Two variable capacitors in an RF match are each turned by a small stepper motor through a sliding-disc coupling. This is the coupling's half on the capacitor shaft. One capacitor's shaft is earthed; the other's is live, at up to about 1.2 kV peak by estimate. Both motors are earthed, so the part must insulate.

Distances are along the shaft from the capacitor's rear face:

- The shaft is 5.98 mm across, plain, and ends at 11 mm.
- The coupling's disc is 18 mm across and starts at 11.25 mm. Its near face has a slot right across the middle, 4 mm wide and 2.5 mm deep, which this part must drive. The disc slides along the slot to take up 1 mm of offset between the shafts.

The motor gives at most 0.055 N m. It turns the shaft through 180 degrees at 90 degrees a second, and its position sets the tuning, so play must be small. Two go into each machine, 160 a year.

PEEK insulates, and is stiff and strong enough to hold a small thread, so the hub can be one piece without a metal insert. It is turned from bar, and the tongue is then milled.

The body is 18 across, like the disc, and 8 long. It sits from 3 to 11 mm behind the capacitor, so it rubs on neither the capacitor nor the disc.

The tongue is 3.95 wide in the 4 mm slot, which keeps the play to 0.05. It stands 2.5 high and stops 0.25 short of the slot's floor, so the disc stays free to slide. The 6 mm bore runs right through and parts the tongue into two lugs. They share the torque as 0.055/0.011 = 5 N each, or 5/(2.25 × 6.5) = 0.3 MPa on their flanks.

An M3 set screw in the side grips the shaft. The wall is 6 thick and the screw 5 long, so the screw, which is live on one of the capacitors, ends 1 mm below the surface.

The part in CadQuery (millimetres):

```python
"""Rotor hub. z = 0 is its face towards the capacitor, 3 mm behind the capacitor's rear face; z points to the disc."""

import cadquery as cq

EDGE = 0.5
CAP_SHAFT = 6
COUPLING_D = 18
HUB_L = 8
TONGUE_W = 3.95
TONGUE_H = 2.5

shaft = CAP_SHAFT

hub = (
    cq.Workplane("XY")
    .circle(COUPLING_D / 2)
    .extrude(HUB_L + TONGUE_H)
    .faces("<Z")
    .edges()
    .chamfer(EDGE)
)

y = (TONGUE_W + COUPLING_D) / 2
beside_tongue = (
    cq.Workplane("XY", origin=(0, 0, HUB_L))
    .pushPoints([(0, -y), (0, y)])
    .rect(2 * COUPLING_D, COUPLING_D)
    .extrude(TONGUE_H)
)
bore = cq.Workplane("XY").circle(shaft / 2).extrude(HUB_L + TONGUE_H)
side_hole = (
    cq.Workplane("XZ", origin=(0, COUPLING_D / 2, HUB_L / 2))
    .circle(3 / 2)
    .extrude(COUPLING_D / 2)
)  # tapped

result = hub.cut(beside_tongue).cut(bore).cut(side_hole)
```
